We need a tank for the dirty water of a scrubbing robot: at least 5 L below its full switch. Datum: robot's centre line, z = 0 on the tank's seat, x left, y rear.

Room: x ±200, y 99 to 255, up to z = 215; the battery and its cover lift out just ahead of it. Pipes of 28 mm come up through the floor: inlet (−10, 182), outlet (−135, 184), drain (−88, 160). The full switch pushes into a 16 mm hole in a 4 mm wall at (54, 160) on top, and trips about 80 mm below.

A basket (x −84 to 9, y 129 to 201) and a float cage (x −154 to −87, y 131 to 203) lift out through the top one after the other; the cage can shift 4 mm once free. The hatch above bares x −160 to 18, y 113 to 208.

A fan draws up to 8 kPa of vacuum. Contents: detergent, food waste. Quantity: 300 a year.

A closed vessel with a few holes, 300 times a year, suits rotational moulding: a cheap tool and no seam. HDPE stands detergent, and pipes of the same plastic can be welded in.

The tank is 372 × 150 × 203 mm with 4 mm walls. Up to the switch, 364 × 142 × 118 mm gives 6.1 L, or about 5.8 L once draft and pipes are taken off. The sides draft 1.5° both ways from half height, where the mould parts. Corners of 24 mm and edges of 10 mm keep the wall even and easy to rinse.

The mouth, 162 × 76 mm, spans x −152 to 10 and y 126 to 202. The basket passes straight up; the cage needs its 4 mm shift. A small chamfer leads the lid's seal in.

Under 8 kPa the long walls draw in by an estimated 7 mm, to be tested. The inner parts stay more than 15 mm away, so I accept that rather than add ribs that trap dirt.

The part in FreeCAD (millimetres):

```python
"""Waste tank. Here z = 0 is the ground under the robot; the tank's seat lies at TANK_Z, 403 up."""

import math
import FreeCAD as App
import Part
from FreeCAD import Vector

THIN = 2
SHELF_Z = 398
MAT_T = 3
TANK_Z, TANK_WALL, TANK_R, TANK_DRAFT = SHELF_Z + THIN + MAT_T, 4, (24, 10), 1.5
WASTE_TANK = ((-186, 186), (100, 250), 606)
WASTE_MOUTH = ((-152, 10), (126, 202))
MOUTH_R = 16
MOUTH_LEAD = 1
TANK_DRAIN = (-88, 160)
LEVEL_SWITCHES = [(120, -78), (54, 160)]
WASTE_PORTS = [(-10, 182), (-135, 184)]
FITTING_D = 16
RISER = (28, 2)


def holes(shape, z, points, d, depth):
    """Cuts cylinders that rise from z by depth."""
    for x, y in points:
        shape = shape.cut(Part.makeCylinder(d / 2, abs(depth), Vector(x, y, z + min(depth, 0))))
    return shape


def span(x, y, z, r):
    """The outline of a rectangle with round corners, at height z."""
    corners = [
        (x[1] - r, y[0] + r, 270),
        (x[1] - r, y[1] - r, 0),
        (x[0] + r, y[1] - r, 90),
        (x[0] + r, y[0] + r, 180),
    ]
    arcs = [Part.makeCircle(r, Vector(cx, cy, z), Vector(0, 0, 1), a, a + 90) for cx, cy, a in corners]
    edges = []
    for arc, following in zip(arcs, arcs[1:] + arcs[:1]):
        edges += [arc, Part.makeLine(arc.Vertexes[-1].Point, following.Vertexes[0].Point)]
    return Part.Wire(edges)


def tapered(*wires):
    return Part.makeLoft(list(wires), True, True)


def grown(limits, by):
    return limits[0] - by, limits[1] + by


def tank_body(size, wall=0):
    """A tank as a solid, drafted both ways from half its height; with a wall, the room inside it."""
    x, y, top = size
    middle = (TANK_Z + top) / 2
    half = (top - TANK_Z) / 2 - wall
    draft = half * math.tan(math.radians(TANK_DRAFT))
    body = tapered(*(
        span(grown(x, -wall - by), grown(y, -wall - by), middle + dz, TANK_R[0] - wall - by)
        for dz, by in ((-half, draft), (0, 0), (half, draft))
    ))
    rims = [e for e in body.Edges if abs(abs(e.CenterOfMass.z - middle) - half) < 0.01]
    return body.makeFillet(TANK_R[1] - wall, rims)


def tank(size):
    return tank_body(size).cut(tank_body(size, TANK_WALL))


def tank_mouth(shape, mouth, top):
    opening = Part.Face(span(*mouth, top, MOUTH_R)).extrude(Vector(0, 0, -TANK_WALL))
    lead = tapered(*(
        span(*(grown(limits, by) for limits in mouth), top - MOUTH_LEAD + by, MOUTH_R + by)
        for by in (0, 2)
    ))
    return shape.cut(opening).cut(lead)


def make_waste_tank():
    piece = tank(WASTE_TANK)
    piece = tank_mouth(piece, WASTE_MOUTH, WASTE_TANK[2])
    piece = holes(piece, WASTE_TANK[2], LEVEL_SWITCHES[1:], FITTING_D, -TANK_WALL)
    piece = holes(piece, TANK_Z, WASTE_PORTS + [TANK_DRAIN], RISER[0] + 0.1, TANK_WALL)
    return piece


result = make_waste_tank()
Part.show(result)
```
